Closes the right front corner of a vehicle's wing, between its top, front and wheel arch.

- Datum: x ahead of the vehicle's middle, y to the left, z above ground, in mm, all on the skin's inside.
- Front panel's edge: (1160, -330, 966), (1580, -394, 796), (1580, -394, 566), (1350, -394, 332).
- Top panel's edge: from the first of these to (1100, -698, 872) and (1196, -754, 820), then down to z 716.
- Wheel arch's front edge: (1197, -753, 715) to (1324, -541, 526).
- A lamp bracket with 1.2 kg of headlamp stands on the upright part of this corner. Lamp leads of up to 5 mm come out at x 1440, z 735, through a 24 mm grommet.
- Neighbours are 2 mm aluminium sheet.
- Outdoors, washed by hand; 20 a year.

Twenty a year do not pay for a press tool, so the corner must come off a press brake. The given edge points allow three flat facets: an upright flank, a hood that slopes up to the top panel, and a jowl that runs back under the nose. The flank touches both others, so one blank with two bends makes the whole corner.

It is 2 mm 5052, like its neighbours, for an even weld. The inside bend radius is 2.5 mm. The flank is 230 mm high at the nose and about 105 mm at the wheel, which leaves a flat, upright seat for the lamp bracket. The 24 mm grommet hole is cut in it.

The jowl ends at z 526, level with the arch's front edge, and from there it tapers down to the chin. Long cut edges are brushed to a 0.3 mm break on both faces. Powder coat follows welding.

The model, in build123d:

```python
"""Wing corner right."""

import functools
import math
from collections import defaultdict
from build123d import *

X, Y, Z = Vector(1, 0, 0), Vector(0, 1, 0), Vector(0, 0, 1)
CUT = Mode.SUBTRACT
EDGE_BREAK = 0.3  # on cut edges that a hand meets


def frame(origin, z_dir=Z, x_dir=None):
    """A plane at origin that looks along z_dir."""
    z_dir = Vector(z_dir).normalized()
    guide = Vector(x_dir) if x_dir is not None else X if abs(z_dir.X) < 0.9 else Y
    return Plane(Vector(origin), guide - z_dir * guide.dot(z_dir), z_dir)


def at(origin, z_dir=Z, x_dir=None):
    return frame(origin, z_dir, x_dir).location


SKIN, SEAM = 2, 0.8
NOSE_X = 1580
CREST_X = 1160
CHIN_X = 1350
CREST_Y = 330
SHOULDER_Y = 698
SIDE_Y = 754
NOSE_Y = 394
WING_Z, SHOULDER_Z, SIDE_Z, BROW_Z, JAW_Z, CHIN_Z = 966, 872, 820, 796, 566, 332
CREST = Vector(CREST_X, CREST_Y, WING_Z)
BROW = Vector(NOSE_X, NOSE_Y, BROW_Z)
TEMPLE = Vector(1196, SIDE_Y, SIDE_Z)
CHEEK = Vector(TEMPLE.X, SIDE_Y, 715)
JAW = Vector(NOSE_X, NOSE_Y, JAW_Z)
CHIN = Vector(CHIN_X, NOSE_Y, CHIN_Z)
ARCH = [(1322, 526), (1172, 748), (716, 748), (553, 500), (553, 346)]  # roof of the wheel arch, x and z
LAMP_LEADS = (1440, 0, 735)


def boss(points, way, d, length, mode=Mode.ADD):
    """A cylinder from each point."""
    with Locations(*[at(point, way) for point in points]):
        Cylinder(d / 2, length, align=(Align.CENTER, Align.CENTER, Align.MIN), mode=mode)


def drill(points, way, d, depth):
    boss(points, way, d, depth, CUT)


def normal_of(points):
    points = [Vector(point) for point in points]
    return sum((a.cross(b) for a, b in zip(points, points[1:] + points[:1])), Vector()).normalized()


BOTH_FACES = (0, 1)


def fold(facets, t, toward, radius=None, broken=()):
    """Sheet metal over flat facets, lying on the side `toward` of the first. Each further facet is bent from the one whose edge it shares.
    broken: the faces whose long cut edges are broken."""
    radius = radius or 1.25 * t
    facets = [[Vector(point) for point in facet] for facet in facets]
    edges = lambda facet: list(zip(facet, facet[1:] + facet[:1]))
    if normal_of(facets[0]).dot(Vector(toward)) < 0:
        facets[0].reverse()
    bends, setback = [], defaultdict(float)
    for child in range(1, len(facets)):
        parent, a, b = next((k, a, b) for k in range(child) for a, b in edges(facets[k]) if a in facets[child] and b in facets[child])
        if (a, b) in edges(facets[child]):
            facets[child].reverse()
        n, m = normal_of(facets[parent]), normal_of(facets[child])
        angle = math.atan2(n.cross(m).dot((b - a).normalized()), n.dot(m))
        i, j = facets[parent].index(a), facets[child].index(b)
        setback[parent, i] = setback[child, j] = (radius if angle > 0 else radius + t) * math.tan(abs(angle) / 2)
        bends.append((parent, i, child, j, angle))
    for k, facet in enumerate(facets):  # flanges that meet leave a seam
        for i, (a, b) in enumerate(edges(facet)):
            if not setback[k, i] and any((b, a) in edges(other) for other in facets):
                setback[k, i] = SEAM / 2

    corners = {}  # each corner of a flat: where its edge arrives, and where the next one leaves
    for k, facet in enumerate(facets):
        for i, point in enumerate(facet):
            back, ahead = (facet[i - 1] - point).normalized(), (facet[(i + 1) % len(facet)] - point).normalized()
            before, after = setback[k, (i - 1) % len(facet)], setback[k, i]
            if before or after:
                point = point + (ahead * before + back * after) / ahead.cross(back).dot(normal_of(facet))
            relief = 1.5 * t if min(before, after) > SEAM / 2 else 0
            corners[k, i] = [point + back * relief, point + ahead * relief]
    solids = []
    for parent, i, child, j, angle in bends:
        a, b = edges(facets[parent])[i]
        way, n = (b - a).normalized(), normal_of(facets[parent])
        starts = [(corners[parent, i], 1), (corners[child, (j + 1) % len(facets[child])], 0)]
        ends = [(corners[parent, (i + 1) % len(facets[parent])], 0), (corners[child, j], 1)]
        for pair, inner in ((starts, max), (ends, min)):
            reach = inner(corner[k].dot(way) for corner, k in pair)
            for corner, k in pair:
                corner[k] = corner[k] + way * (reach - corner[k].dot(way))
                if (corner[0] - corner[1]).length < 0.6:
                    corner[1 - k] = corner[k]
        start, end = starts[0][0][1], ends[0][0][0]
        section = Face(Wire.make_polygon([start, end, end + n * t, start + n * t]))
        axis = Axis(start - n * radius, way) if angle > 0 else Axis(start + n * (radius + t), -way)
        solids.append(Solid.revolve(section, abs(math.degrees(angle)), axis))
    for k, facet in enumerate(facets):
        points = [p for i in range(len(facet)) for p in corners[k, i][: 1 if corners[k, i][0] == corners[k, i][1] else 2]]
        across = normal_of(facet) * t
        cuts = [(corners[k, i][1] + corners[k, (i + 1) % len(facet)][0]) / 2 + across * face
                for i in range(len(facet)) if not any((k, i) in (bend[:2], bend[2:4]) for bend in bends) for face in broken]
        flat = Solid.extrude(Face(Wire.make_polygon(points)), across)
        rim = [edge for edge in flat.edges() if edge.length > 10 * t and edge.center() in cuts]
        solids.append(flat.chamfer(EDGE_BREAK, None, rim) if rim else flat)
    add(solids)


HOOD_PLANE = frame(CREST, normal_of([CREST, BROW, TEMPLE]))
JOWL_PLANE = frame(JAW, normal_of([JAW, CHIN, CHEEK]))
FLANK_PLANE = frame(BROW, normal_of([BROW, JAW, TEMPLE]))


def onto(plane, point, way):
    """Where a line from point along way meets the plane."""
    point, way = Vector(point), Vector(way)
    return point + way * ((plane.origin - point).dot(plane.z_dir) / way.dot(plane.z_dir))


def arch_line(y, inset=0):
    """The corners of the wheel arch at y, set in toward the wheel."""
    points = [Vector(x, y, z) for x, z in ARCH]
    inward = [(b - a).normalized().cross(Y) for a, b in zip(points, points[1:])]
    return [p + (n + m) * (inset / (1 + n.dot(m))) for p, n, m in zip(points, inward[:1] + inward, inward + inward[-1:])]


def arch_plane(k):
    """The outer face of the arch's roof, counted from the nose."""
    a, b = arch_line(0, -SKIN)[k : k + 2]
    return frame(a, Y.cross(b - a))


SHOULDER = onto(HOOD_PLANE, (0, SHOULDER_Y, SHOULDER_Z), X)


@functools.cache
def make_wing_corner_left(broken=BOTH_FACES):
    jowl_line = JOWL_PLANE.z_dir.cross(arch_plane(0).z_dir)
    cheek = onto(arch_plane(0), JAW, CHEEK - JAW)
    tip = onto(Plane.XY.offset(ARCH[0][1]), cheek, jowl_line)
    with BuildPart() as corner:
        fold([[BROW, TEMPLE, cheek, JAW],
              [CREST, BROW, TEMPLE, SHOULDER],
              [JAW, cheek, tip, onto(JOWL_PLANE, (CHIN_X, 0, tip.Z), Y), CHIN]], SKIN, X, broken=broken)
        drill([onto(FLANK_PLANE, LAMP_LEADS, Y)], FLANK_PLANE.z_dir, 24, SKIN)  # lamp leads
    return corner.part


broken = BOTH_FACES
left = make_wing_corner_left(broken)

with BuildPart() as right:
    add(left)
    mirror(about=Plane.XZ, mode=Mode.REPLACE)

result = right.part
```
